Background: the cover closes the oval cylinder of a pneumatic gripper and lies flush in its mounting face. Datum: centre of the face that sits on the housing, z up; 400 a year.
- Recess in the housing: 5 mm deep, 67.2 mm long over the full 60 mm width, with end ears 95.2 x 29.2 mm, inner and outer corners about R5.
- Four M5 countersunk screws at (±40.5, ±7.5).
- Bore below: 72 x 48 mm, 8 bar, sealed by an O-ring of 1.5 mm cord.
- The piston stops against the cover at z -3.8. Its screw head, 10.5 mm across, then reaches z 0.5.
- Air for the upper chamber arrives at (-29.5, -23), outside the bore, and must get inside it. Air for the lower chamber stands at (29.5, -23). At each of the two, an O-ring 5 x 1 in a 7 mm seat in the housing seals against the cover's face.
- Both chambers also need an M5 port in the top face.
- Switches 4 mm across, with their cables, pass at x ±13 along the front edge, y -30; their axes lie at y -27.5.

The air has to cross from outside the bore to inside it without breaking the seal. It does so within the plate, above the O-ring: up a 4 mm riser, along an undercut 1.5 mm high, and down a 22 mm well. The well is that wide so that a 20 mm disc cutter can enter it and cut the undercut. The cutter's axis moves 8.75 mm from the well's middle, so its neck must be ground to 4 mm over a length of 6 mm; one over 4.5 mm would cut the well's wall, and one over 6.7 mm the O-ring groove behind it. Above the well and the undercut 2 mm of metal remains, over an area 22 mm wide and about 30 mm long. Taken as a long strip held at both edges, it sees at most 0.5 x 0.8 x 22² / 2² = 48 MPa at 8 bar.

6061-T6 is strong enough for this. The cover is milled from plate in two set-ups and anodised.

A spigot 3.8 mm long enters the bore and carries the O-ring in a groove. Its end has a rim that stops the piston and a dish 0.5 mm deep that spreads the air. A 14 mm pocket clears the screw head. The four screws share 2.37 kN, about 590 N each. Two notches, 4.5 mm wide, let the switches and cables through.

The part in CadQuery (millimetres):

```python
"""Rear cover. The origin lies in the face that sits on the housing; the spigot points down."""

import math

import cadquery as cq

M5 = (5, 0.8, 4.2)
LEAD = 0.3  # lead-in chamfer of seats and spigots
STROKE = 13  # of the piston and of each jaw
WIDTH = 60
HEIGHT = 62
SLOT_FLOOR = 26.5
BORE_L, BORE_W = 72, 48  # oval, polished to Ra 0.2 after hard anodising
PARTITION = 4
BORE_FLOOR = SLOT_FLOOR + PARTITION
PISTON_T = 9.7
PISTON_Z = BORE_FLOOR + STROKE
PISTON_TOP = PISTON_Z + PISTON_T
COVER_L = 67
COVER_T = 5
COVER_Z = HEIGHT - COVER_T
EAR_L, EAR_W, EAR_R = 95, 29, 5  # ears for its screws
COVER_SCREWS = [(sx * 40.5, sy * 7.5) for sx in (-1, 1) for sy in (-1, 1)]
SPIGOT_H, SPIGOT_PLAY = COVER_Z - PISTON_TOP, 0.15
COVER_GROOVE_W = 2
COVER_GLAND = 1.15
COVER_LAND = 1
SPIGOT_RIM, SPIGOT_DISH = 4, 0.5  # the rim stops the piston, the dish spreads the air over it
HEAD_ROOM_D, HEAD_ROOM = 14, 5  # over the piston screw
NOTCH_W, NOTCH_DEPTH = 4.5, 4.8  # for the switches and their cables
DUCT_X = 29.5
DUCT_Y = -23
DUCTS = [(-DUCT_X, DUCT_Y), (DUCT_X, DUCT_Y)]
INLET_H = 1.5
RISER_D, RISER_H = 4, 3
UNDERCUT_D, UNDERCUT = 20, (-21.5, -17)
WELL_D, WELL = 22, (-17, -9.5)
HOSELESS = [(-24, 10), DUCTS[1]]  # M5 ports in the rear cover
GROOVE_X = 13
SINK_M5 = (5.5, 11.2)


def level(z):
    return cq.Workplane("XY", origin=(0, 0, z))


def oval_groove(z, width, gland):
    """A groove round a piston or spigot, its floor so far from the bore's wall."""
    return (
        level(z - width / 2)
        .slot2D(BORE_L + 2, BORE_W + 2)
        .slot2D(BORE_L - 2 * gland, BORE_W - 2 * gland)
        .extrude(width)
    )


spigot = (
    level(-SPIGOT_H)
    .slot2D(BORE_L - SPIGOT_PLAY, BORE_W - SPIGOT_PLAY)
    .extrude(SPIGOT_H)
    .faces("<Z")
    .edges()
    .chamfer(LEAD)
    .cut(oval_groove(-COVER_LAND - COVER_GROOVE_W / 2, COVER_GROOVE_W, COVER_GLAND))
    .cut(level(-SPIGOT_H).slot2D(BORE_L - 2 * SPIGOT_RIM, BORE_W - 2 * SPIGOT_RIM).extrude(SPIGOT_DISH))
)

plate = (
    level(0)
    .rect(COVER_L, WIDTH)
    .extrude(COVER_T)
    .union(level(0).rect(EAR_L, EAR_W).extrude(COVER_T))
    .edges("|Z")
    .edges(cq.selectors.BoxSelector((-EAR_L, -EAR_W, -1), (EAR_L, EAR_W, COVER_T + 1)))
    .fillet(EAR_R)
)

notches = (
    level(0)
    .pushPoints([(side * GROOVE_X, -WIDTH / 2) for side in (-1, 1)])
    .slot2D(2 * NOTCH_DEPTH, NOTCH_W, 90)
    .extrude(COVER_T)
)

cover = (
    plate.union(spigot)
    .cut(notches)
    .cut(level(-SPIGOT_H).circle(HEAD_ROOM_D / 2).extrude(HEAD_ROOM))
    .faces(">Z")
    .workplane(origin=(0, 0, 0))
    .pushPoints(COVER_SCREWS)
    .cskHole(SINK_M5[0], SINK_M5[1], 90)
    .faces(">Z")
    .workplane(origin=(0, 0, 0))
    .pushPoints(HOSELESS)
    .hole(M5[0])
)

# Way of the opening air
dx, dy = WELL[0] - UNDERCUT[0], WELL[1] - UNDERCUT[1]
undercut = (
    level(RISER_H - INLET_H)
    .center((WELL[0] + UNDERCUT[0]) / 2, (WELL[1] + UNDERCUT[1]) / 2)
    .slot2D(math.hypot(dx, dy) + UNDERCUT_D, UNDERCUT_D, math.degrees(math.atan2(dy, dx)))
    .extrude(INLET_H)
)
cover = (
    cover.cut(level(0).pushPoints(DUCTS[:1]).circle(RISER_D / 2).extrude(RISER_H))
    .cut(level(-SPIGOT_H).pushPoints([WELL]).circle(WELL_D / 2).extrude(SPIGOT_H + RISER_H))
    .cut(undercut)
)

result = cover
```
